The lowest moving stage of a telescopic mast needs an end piece that slides 393.5 mm up a fixed tube (bore 87 mm, round ribs of 5.4 on radius 42 at 30, 150, 210 and 330°) without play, and carries a 76 mm tube with screw ports on radius 35 at 60, 120, 240 and 300°. From the mast's axis, a lead screw stands at x 13, whose nut (body 18, flange 4 thick, M3 ears at y ±15) pushes up with 675 N; a fixed 24 mm cable guard stands at x −9; one lifting cord with a 5 mm end fitting passes at (−33, 6.5), another ends on an M5 adjuster at (−6.5, −26), and a 1.2 mm return cord comes down at x 41 and goes up again at x 28. Travel ends against a cap 459 mm above the foot's lowest position, a magnetic switch below (0, −38) reports the bottom, and 100 are made a year.

Everything passes through one disc, so I turn it from 6061-T6, 86.1 mm across and 20 high, then mill and drill it. It clears the raw tube by 0.45 mm a side. Pockets at three ribs hold acetal vee shoes on shims, which take out the play, and the carried tube's end, in its 3 mm recess, shuts the shoes in.

The nut's flange lies in a pocket 7 mm deep in the underside. The 675 N thus presses flange on metal, and the two M3 screws only pull the stage down.

The return cord turns round a sheave in a 4.2 mm slot. The slot's floor runs 0.5 mm from the rim, so a slack cord can't leave the groove. A web of 2.5 mm remains between slot and nut pocket.

Two seats take 3 mm pins, 60 mm long, that meet the cap at full stroke. A 26 mm window clears the cable guard by 1 mm, and a blind bed holds the switch's magnet.

The model, in build123d:

```python
"""First foot. Slides on its shoes in the tube below and carries tube k."""

import math
from build123d import *

CASTOR_H = 55
PLATE_T = 5
PLATE_Z = CASTOR_H
PLATE_TOP = PLATE_Z + PLATE_T
TUBE_R, TUBE_WALL = (45, 38, 31, 24), 1.5
PORT_IN = 3
PORT_R = 2.7
PORT_CLEAR = 3.1
PORT_HEAD = 6
PORT_AZ = ((30, 150, 210, 330), (60, 120, 240, 300))  # even and odd stages
STROKE = 393.5  # a stage
PLAY, RUN_PLAY, KEY_PLAY = 0.3, 0.45, 0.6  # a side, for raw extrusions: in sockets, where they slide, and at the ports; the glides take it out
BASE_FLOOR = 16
FOOT_FLOOR = 17
SOCKET = 3
FOOT_H = FOOT_FLOOR + SOCKET
TUBE_Z = [PLATE_TOP + BASE_FLOOR + k * FOOT_FLOOR for k in range(4)]
FOOT_Z = [PLATE_TOP] + TUBE_Z[:3]  # the mast's base, and the feet stacked on it
TUBE_TOP = (538, 573, 596, 646.5)
SPIGOT = 3
COLLAR_SEAT = 7
SHOE_AZ = {1: (30, 150, 210), 2: (120, 240, 300), 3: (30, 150, 210, 330)}
SHOE_W = 8.9
SHOE_T = 4.8
SHOE_H = 14
SHOE_ROUND = 2
SHOE_BACK = 2
SHIM_T = 0.5
STOP_PIN_AZ, STOP_PIN_L = {1: (45, 225), 2: (135, 315), 3: (0, 180)}, {1: 60, 2: 80, 3: 80}
SHEAVE_D = 15
CORD_R = 6.5
SHEAVE_RISE = 9
SHEAVE_SLOT = 4.2
KEEPER_GAP = 0.5  # between a sheave's rim and the roof or floor of its pocket: a slack cord can't leave the groove
LIFT_AZ, RETURN_AZ = {2: 180, 3: 270}, {1: 0, 2: 90}  # the lifting cords stand clear of the lead screw's pulley
PEG_Z = 7
NOTCH_IN = 1
TOGGLE_D = 3
TOGGLE_L = 10
TOGGLE_SINK = 6
EYE_WAY = 6
ADJUSTER_D = 5
ADJUSTER_OUT = 2
ADJUSTER_WAY = 6.5
PIN_SEAT = 2.98
AXLE_SEAT = 5.98
FOOT_PIN_L = 14
STUD_SEAT = 4.98
MAGNET_BED = 6.1
HOME_MAGNET_Z = 1.8
SCREW_X = 13
SCREW_D = 12
NUT_D = 18
NUT_SINK = 7
NUT_EARS = 15
COIL_X = -9
COIL_WINDOW, SCREW_WINDOW, WINDOW_LEAD_IN = 26, 19, 1.5
HOME_SWITCH = (0, -38)
LEAD_IN = 0.4
ORIGIN = [(0, 0)]


def polar(r, az):
    return r * math.cos(math.radians(az)), r * math.sin(math.radians(az))


def ring_of(r, angles):
    return [polar(r, az) for az in angles]


def shifted(points, x=0, y=0):
    return [(u + x, v + y) for u, v in points]


def radial(az, z=0):
    """A plane on the upright axis whose own z points outward at that azimuth, with its y up."""
    return Plane(origin=(0, 0, z), x_dir=(*polar(1, az + 90), 0), z_dir=(*polar(1, az), 0))


def rod(d, z0, z1, at=ORIGIN, plane=Plane.XY, mode=Mode.ADD):
    with Locations(*[plane.location * Location((x, y, min(z0, z1))) for x, y in at]):
        Cylinder(d / 2, abs(z1 - z0), align=(Align.CENTER, Align.CENTER, Align.MIN), mode=mode)


def hole(d, z0, z1, at=ORIGIN, plane=Plane.XY):
    rod(d, z0, z1, at, plane, Mode.SUBTRACT)


def reamed(d, mouth, end, at=ORIGIN, plane=Plane.XY):
    """A blind seat, with the drilled pilot running on under the reamer."""
    hole(d, mouth, end, at, plane)
    hole(round(d - 0.2, 1), mouth, end + math.copysign(1, end - mouth), at, plane)


def lead_in(d, face, way, at=ORIGIN, size=LEAD_IN):
    """The chamfer at a seat's mouth; way: +1 if the mouth looks up."""
    with Locations(*[Location((x, y, face), (0 if way > 0 else 180, 0, 0)) for x, y in at]):
        Cone(d / 2 - size, d / 2 + size, 2 * size, align=(Align.CENTER, Align.CENTER, Align.MAX), mode=Mode.SUBTRACT)


def turned(profile, mode=Mode.ADD):
    """Revolves the closed (r, z) profile about z."""
    with BuildSketch(Plane.XZ) as section:
        Polygon(*profile, align=None)
    revolve(section.sketch, Axis.Z, mode=mode)


def prism(sketch, z0, z1, plane=Plane.XY, mode=Mode.ADD):
    extrude(plane.offset(z0) * sketch, amount=z1 - z0, dir=plane.z_dir, mode=mode)


def rounded(w, h, r, x=0, y=0, turn=0):
    """A rectangle with round corners about (x, y), swung about the origin; a slot if r is half its lesser side."""
    with BuildSketch() as shape:
        with Locations(Rotation(0, 0, turn) * Location((x, y))):
            if r < min(w, h) / 2:
                RectangleRounded(w, h, r)
            else:
                SlotOverall(max(w, h), min(w, h), rotation=0 if w > h else 90)
    return shape.sketch


NUT_HOLES = [(SCREW_X, -NUT_EARS), (SCREW_X, NUT_EARS)]


def ports(k):
    return ring_of(TUBE_R[k] - PORT_IN, PORT_AZ[k % 2])


def adjuster_place(k):
    """Where the cord that lifts stage k comes up from two stages below."""
    return shifted([polar(TUBE_R[k] + ADJUSTER_OUT, LIFT_AZ[k])], *polar(CORD_R, LIFT_AZ[k] - 90))[0]


def return_cord(k, run):
    """Where the cord round the sheave in foot k stands: run 1 outside its tube, 0 the sheave's axis, -1 inside."""
    return polar(TUBE_R[k] + 2.75 + (run - 1) * CORD_R, RETURN_AZ[k])


def toggle_bed(k, xy):
    """Lies across the hole for an eye of return cord k."""
    return rounded(TOGGLE_D + 0.2, TOGGLE_L + TOGGLE_D, TOGGLE_D / 2 + 0.1, math.hypot(*xy), 0, RETURN_AZ[k])


def stop_pins(k):
    return ring_of(TUBE_R[k] + 2.5, STOP_PIN_AZ[k])


def stop_pin_z(k):
    """The pin's lower end above its foot's underside; its tip meets the collar's spigot at full stroke."""
    return TUBE_TOP[k - 1] - SPIGOT - STROKE - STOP_PIN_L[k] - FOOT_Z[k]


def socket_profile(k, floor):
    """The recess that centres tube k, from its mouth inward."""
    r = TUBE_R[k] + PLAY
    return [(r + 0.3, floor + SOCKET), (r, floor + SOCKET - 0.3), (r, floor)]


def key_ways(k, inward=0):
    """Notches that clear the ports of tube k."""
    r = PORT_R + KEY_PLAY
    with BuildSketch() as ways:
        for az in PORT_AZ[k % 2]:
            add(rounded(12 + inward, 2 * r, r, TUBE_R[k] - PORT_IN + 6 - r - inward / 2, 0, az))
    return ways.sketch


def shoe_pockets(k):
    """Open upward only, where the tube's end shuts them; each has room for a shim of 0.1 to 0.9."""
    deep = SHOE_T + 2 * SHIM_T - 0.1
    with BuildSketch() as pockets:
        for az in SHOE_AZ[k]:
            add(rounded(deep, SHOE_W + 0.1, SHOE_ROUND, TUBE_R[k] - SHOE_BACK - SHIM_T + deep / 2, 0, az))
    return pockets.sketch


def foot_outside(k):
    r = TUBE_R[k - 1] - TUBE_WALL - RUN_PLAY
    return [(r - 0.8, 0), (r, 0.8), (r, FOOT_H - 0.8), (r - 0.8, FOOT_H)]


def foot_window(k):
    """The cable's guard passes one end, and the lead screw the other."""
    with BuildSketch() as window:
        with Locations((COIL_X, 0)):
            Circle(COIL_WINDOW / 2)
        wide = SCREW_WINDOW if k > 1 else SCREW_D
        add(rounded(SCREW_X - COIL_X + wide, wide, wide / 2, (SCREW_X + COIL_X) / 2))
    return window.sketch


def sheave_slot(k):
    """In foot k; the sheave goes in from the rim, over its cord."""
    return rounded(26, SHEAVE_SLOT, SHEAVE_SLOT / 2, math.hypot(*return_cord(k, 0)) + 3.5, 0, RETURN_AZ[k])


def pin_notch(k):
    """The sheave's pin goes in from here."""
    return rounded(22, 30, 3, math.hypot(*return_cord(k, 0)) + 6, -15 - FOOT_PIN_L / 2, RETURN_AZ[k])


def cord_notch(k):
    """The cord that lifts stage k passes its foot here, with its adjuster, and ends on the peg beside it."""
    return rounded(12, 15, 2.5, TUBE_R[k] - NOTCH_IN + 6, -2.5, LIFT_AZ[k])


def nut_pocket():
    return rounded(NUT_D + 0.4, 2 * NUT_EARS + 11, NUT_D / 2 + 0.2, SCREW_X)


def return_pin_plane(k):
    """Its z runs along the pin from the sheave's middle toward the notch."""
    return Plane(origin=(*return_cord(k, 0), SHEAVE_RISE), x_dir=(0, 0, 1), z_dir=(*polar(1, RETURN_AZ[k] - 90), 0))


SHEAVE_FLOOR, SHEAVE_ROOF = [SHEAVE_RISE + way * (SHEAVE_D / 2 + KEEPER_GAP) for way in (-1, 1)]
SHOE_Z = FOOT_FLOOR - SHOE_H - 0.2
k = 1

with BuildPart() as foot:
    turned([(0, 0), *foot_outside(k), *socket_profile(k, FOOT_FLOOR), (0, FOOT_FLOOR)])
    prism(key_ways(k - 1), 0, FOOT_H, mode=Mode.SUBTRACT)
    prism(shoe_pockets(k), SHOE_Z, FOOT_H, mode=Mode.SUBTRACT)
    prism(foot_window(k), 0, FOOT_H, mode=Mode.SUBTRACT)
    for face, way in ((0, -1), (FOOT_FLOOR, 1)):
        lead_in(COIL_WINDOW, face, way, [(COIL_X, 0)], WINDOW_LEAD_IN if way < 0 else LEAD_IN)
    hole(PORT_CLEAR, 0, FOOT_FLOOR, ports(k))
    hole(PORT_HEAD, 0, FOOT_FLOOR - COLLAR_SEAT, ports(k))
    reamed(PIN_SEAT, FOOT_H, stop_pin_z(k), stop_pins(k))
    if k < 3:  # the return sheave over its floor, and the way of the cord that lifts the next stage
        prism(sheave_slot(k), SHEAVE_FLOOR, FOOT_H, mode=Mode.SUBTRACT)
        prism(pin_notch(k), 0, FOOT_H, mode=Mode.SUBTRACT)
        reamed(AXLE_SEAT, FOOT_PIN_L / 2, -FOOT_PIN_L / 2 - 1, plane=return_pin_plane(k))
        hole(ADJUSTER_WAY, 0, FOOT_H, [adjuster_place(k + 1)])
    if k > 1:  # the peg and the toggle for the eyes of its own two cords
        prism(cord_notch(k), 0, FOOT_H, mode=Mode.SUBTRACT)
        hole(STUD_SEAT, 0, TUBE_R[k], plane=radial(LIFT_AZ[k], PEG_Z))
        hole(EYE_WAY, 0, FOOT_FLOOR, [return_cord(k - 1, -1)])
        prism(toggle_bed(k - 1, return_cord(k - 1, -1)), FOOT_FLOOR - TOGGLE_SINK, FOOT_FLOOR, mode=Mode.SUBTRACT)
        lead_in(SCREW_WINDOW, 0, -1, [(SCREW_X, 0)], WINDOW_LEAD_IN)
    else:  # the lead nut, an adjuster, and the magnet for the home switch
        hole(NUT_D + 0.1, 0, FOOT_H, [(SCREW_X, 0)])
        prism(nut_pocket(), 0, NUT_SINK, mode=Mode.SUBTRACT)
        hole(3, 0, FOOT_FLOOR, NUT_HOLES)
        hole(ADJUSTER_D, 0, FOOT_FLOOR, [adjuster_place(3)])
        hole(MAGNET_BED, HOME_MAGNET_Z, FOOT_H, [HOME_SWITCH])

result = foot.part
```
